This carriage joins a robot's vertical axis to two horizontal rails in a hollow beam, reaching round the beam's fixed front cover.

Datum: midway between the rails, at their seat; depths forward.

- Four rail blocks: tops at depth 13, centres 27.5 up and down, 31 to each side, M3 threads 20 apart in height, 15 along.
- Cover: 40 up and down, depth 30 to 33. Beam walls begin at 46 and end at depth 29.
- Vertical housing: flat back at depth 38, M5 screws 52 up at ±30 and 52 down at ±12.5.
- Belt and clamp: within 13.5 up and down, to depth 23. Two M3 screws from the front, 2 up, 16 apart; side screws at depth 19.8, ±4, keyed from below.
- Home flag on the left end, 50 out: M3 screws 27.5 down, depths 17 and 23.5.
- Load: 13 kg, 19 N m about the rail seat.

Yearly need: 300.

The section does all the work, so the carriage is sawn from a 6063 extrusion made for it, 100 mm long. Only the block and housing faces are milled.

Two legs, 4 mm thick, pass through the 6 mm slots above and below the cover with 1 mm free on each side. Outside they spread into 8 mm flanges, 116 mm over all, which take the housing's M5 screws. The 19 N m loads each leg with 19 / 0.086 = 220 N, 9 mm off its middle: 220 x 9 / 267 = 7 MPa in bending.

Behind the cover the body stops at depth 27, 3 mm short of it. The sixteen block screws are sunk 3 mm so that their heads stay within that. A tunnel 28 mm high runs through the middle for belt and clamp, leaving a 4 mm wall for the clamp's two screws. Two 6.2 mm holes from below let a key reach its side screws. The left end has two M3 threads for the home flag.

The model, in CadQuery:

```python
"""X carriage. Origin: midway between the rails, at their seat; x points down, y to the right along the rails, z forward."""

import cadquery as cq


def grid(us, vs):
    return [(u, v) for u in us for v in vs]


def pair(half, middle=0):
    return (middle - half, middle + half)


def both_halves(half):
    return half + [(-u, v) for u, v in reversed(half)]


PITCH = {3: 0.5, 4: 0.7, 5: 0.8, 6: 1, 8: 1.25, 10: 1, 12: 1, 9.525: 25.4 / 24, 13.157: 25.4 / 19}
CLEARANCE = {3: 3.4, 4: 4.5, 5: 5.5, 6: 6.6, 8: 9}  # ISO 273 medium
COUNTERBORE = {3: 6.2, 4: 7.6, 5: 9.5}
DIE_RADIUS = 0.4  # corners of the extrusions

RAIL_GAUGE = 55
BLOCK_TOP = 13
BLOCK_HOLES = grid(pair(10), pair(7.5))
BLOCKS_AT = grid(pair(RAIL_GAUGE / 2), pair(31))
BLOCK_SCREWS = [(x + u, y + v) for x, y in BLOCKS_AT for u, v in BLOCK_HOLES]
SLED_L, SLED_TOP, TUNNEL_W, TUNNEL_H, BLOCK_SCREW_SINK = 100, 27, 28, 23, 3
SLED_TUNNEL = [(TUNNEL_W / 2, TUNNEL_H), (TUNNEL_W / 2, BLOCK_TOP)]
CLAMP_SCREWS, CLAMP_PLATE_SCREWS = grid([-2], pair(8)), grid(pair(4), [19.8])
FLAG_SCREW_ZS = (17, 23.5)
CARRIAGE_W, CARRIAGE_WING, CARRIAGE_FACE, CARRIAGE_FLANGE = 116, (41, 45), 38, 8
Z_MOUNTS = grid(pair(12.5), [-52]) + grid(pair(30), [52])  # about the beam's middle

(inner, outer), under = CARRIAGE_WING, CARRIAGE_FACE - CARRIAGE_FLANGE
outline = both_halves([
    *SLED_TUNNEL,
    (outer, BLOCK_TOP),
    (outer, under),
    (CARRIAGE_W / 2, under),
    (CARRIAGE_W / 2, CARRIAGE_FACE),
    (inner, CARRIAGE_FACE),
    (inner, SLED_TOP),
])
carriage = (
    cq.Workplane("XZ")
    .polyline(outline)
    .close()
    .extrude(SLED_L / 2, both=True)
    .edges("|Y")
    .fillet(DIE_RADIUS)
)

# For the four blocks, the belt clamp and the home flag
flag_screws = grid([RAIL_GAUGE / 2], FLAG_SCREW_ZS)
carriage = (
    carriage.copyWorkplane(cq.Workplane("XY", origin=(0, 0, SLED_TOP)))
    .pushPoints(BLOCK_SCREWS)
    .cboreHole(CLEARANCE[3], COUNTERBORE[3], BLOCK_SCREW_SINK, SLED_TOP - BLOCK_TOP)
    .pushPoints(CLAMP_SCREWS)
    .cboreHole(CLEARANCE[3], COUNTERBORE[3], 1.5, SLED_TOP - TUNNEL_H)
    .copyWorkplane(cq.Workplane("XZ", origin=(0, -SLED_L / 2, 0)))
    .pushPoints(flag_screws)
    .hole(3, 6)
    .pushPoints(flag_screws)
    .hole(3 - PITCH[3], 6 + 2 * PITCH[3])
)

# the clamp plate's screws come out here
carriage = (
    carriage.copyWorkplane(cq.Workplane("YZ", origin=(outer, 0, 0)))
    .pushPoints(CLAMP_PLATE_SCREWS)
    .hole(COUNTERBORE[3], outer - TUNNEL_W / 2 + 1)
)

carriage = (
    carriage.copyWorkplane(cq.Workplane("XY", origin=(0, 0, CARRIAGE_FACE)))
    .pushPoints([(-up, x) for x, up in Z_MOUNTS])
    .hole(5, CARRIAGE_FLANGE)
)

result = carriage
```
